- One of four landing legs of a 124 kg spraying drone. It joins a frame corner to a foot and carries a tank rail on the way.
- Datum: the frame's corner point, measured down the leg's axis. The axis leans out 25° from vertical.
- Socket at the frame: bore 30.2 mm, from a blind end at 30 mm to its mouth at 88 mm; one M4 cross bolt at 72 mm.
- Rail fitting: split clamp for a 30 mm round, centred at 321 mm; M4 bolts at 287 and 355 mm, square to the socket's bolt.
- Foot: the same kind of clamp; M4 bolts at 452.4 and 504.4 mm, parallel to the rail fitting's. A cross hollow in the foot begins at 520 mm on the leg's axis.
- Hard landing: 1,216 N upward at the foot (538 mm), while the tank presses down with at least 343 N at the rail fitting.
- Wet fields, crop chemicals. 16,000 a year.

The clamps set a round 30 mm outside, so wall and material are what remain to choose. Bending peaks at the socket's mouth. The foot's lever there is 450 × sin 25° = 190 mm and the tank's 98 mm: 1,216 × 0.190 − 343 × 0.098 = 197 N m.

A 1.5 mm wall gives a section modulus of 912 mm³ and 216 MPa. Compression adds (1,216 − 343) × cos 25° / 134 mm² = 6 MPa. 6061-T6 yields at about 275 MPa, so it holds with a factor of 1.24, without counting friction at the foot.

The leg is plain tube, sawn to 486 mm so that it runs from the socket's blind end to 516 mm, 12 mm past the last bolt. Five 4.2 mm cross holes fit the M4 bolts closely, as they work in shear. No end needs forming, so a bent leg is replaced by another length of tube. Anodising guards it against the chemicals.

CAD program (CadQuery, mm):

```python
"""Leg."""

import math
import cadquery as cq

SNUG = {4: 4.2, 5: 5.2, 6: 6.2}  # for bolts in shear
MODULE_Z = 509
LEG_D = 30
LEG_LEAN = 25
LEG_TOP = 30
FOOT_D = 42
LEG_REACH = (MODULE_Z - FOOT_D / 2) / math.cos(math.radians(LEG_LEAN))
TEE_AT = 321
TEE_BOLT = 34
SOCKET_BOLT = 72
FOOT_BOLTS = (34, 86)
FOOT_SEAT = 22


def across(plane, xs):
    """Holes right through the tube, square to that plane."""
    return (
        cq.Workplane(plane)
        .pushPoints([(x, 0) for x in xs])
        .circle(SNUG[4] / 2)
        .extrude(LEG_D / 2, both=True)
    )


LEG = (LEG_TOP, round(LEG_REACH - FOOT_SEAT, 2))
LEG_BOLTS = (TEE_AT - TEE_BOLT, TEE_AT + TEE_BOLT, *(LEG_REACH - at for at in FOOT_BOLTS))
d = LEG_D
wall = 1.5
span = LEG

result = (
    cq.Workplane("YZ")
    .workplane(offset=span[0])
    .circle(d / 2)
    .circle(d / 2 - wall)
    .extrude(span[1] - span[0])
    .cut(across("XZ", [SOCKET_BOLT]))
    .cut(across("XY", LEG_BOLTS))
)
```
